Two rails join a bicycle saddle's moulded shell to the seatpost clamp; this is the right one.

Datum: x forward from the middle of the clamp at its middle setting, y to the left from the saddle's midplane, z up from the rail's axis in the clamp. The clamp has 7 mm round grooves at y ±22, this rail's at −22, and is 34 mm long. The saddle must slide 19 mm back and 12 mm forward in it.

At the rear the rail stands upright in a 7.15 mm socket at x −56, y −28, between z 33 and 45. At the nose it lies level at z 42, beside its twin, under two bridges at x 104 and 131. The rails may not cross y 0.

The rider's 1,000 N is shared by both rails and can act wholly at the rear sockets. We ask for a factor of 1.5 against yield. The rails are exposed to road spray. 20,000 a year.

The clamp's grooves fix the section at 7 mm, so strength has to come from the steel. With the saddle fully back, the clamp's rear edge is 58 mm ahead of the socket. The stress is 500 x 58/33.7 mm³ = 860 MPa, which rules out mild steel.

I take solid 42CrMo4 wire, bend it soft and then harden it to 44 HRC, where it yields at about 1,250 MPa. The factor is 1.45, slightly short of the 1.5 asked for. A shorter rearward slide would recover it, but the saddle must slide the full 19 mm. So the hardness must go up to 46 HRC before the rail is made: it then yields at about 1,330 MPa, and the factor is 1,330/860 = 1.55.

All bends have one radius, 14 mm on the centreline, so one bending tool serves. Straights lie between them. The one in the clamp is 65 mm long, enough for the clamp plus its travel. At the nose the axis runs 3.6 mm from the midplane, which leaves 0.2 mm between the two rails. The rail is painted against spray.

CAD program (CadQuery, mm):

```python
"""Right rail."""

import cadquery as cq

RAIL_D, RAIL_Y, RAIL_BEND_R = 7, 22, 14  # 7 mm rails, 44 apart
RAIL = [(-56, 28, 45), (-56, 28, 20), (-35, RAIL_Y, 0), (41, RAIL_Y, 0), (96, 3.6, 42), (138.5, 3.6, 42)]


def rail_path(s):
    return [(x, -s * y, z) for x, y, z in RAIL]


points = rail_path(1)
path = cq.Wire.makePolygon(points).fillet(RAIL_BEND_R)
start = cq.Plane(origin=points[0], normal=cq.Vector(points[1]) - cq.Vector(points[0]))

result = cq.Workplane(start).circle(RAIL_D / 2).sweep(path)
```
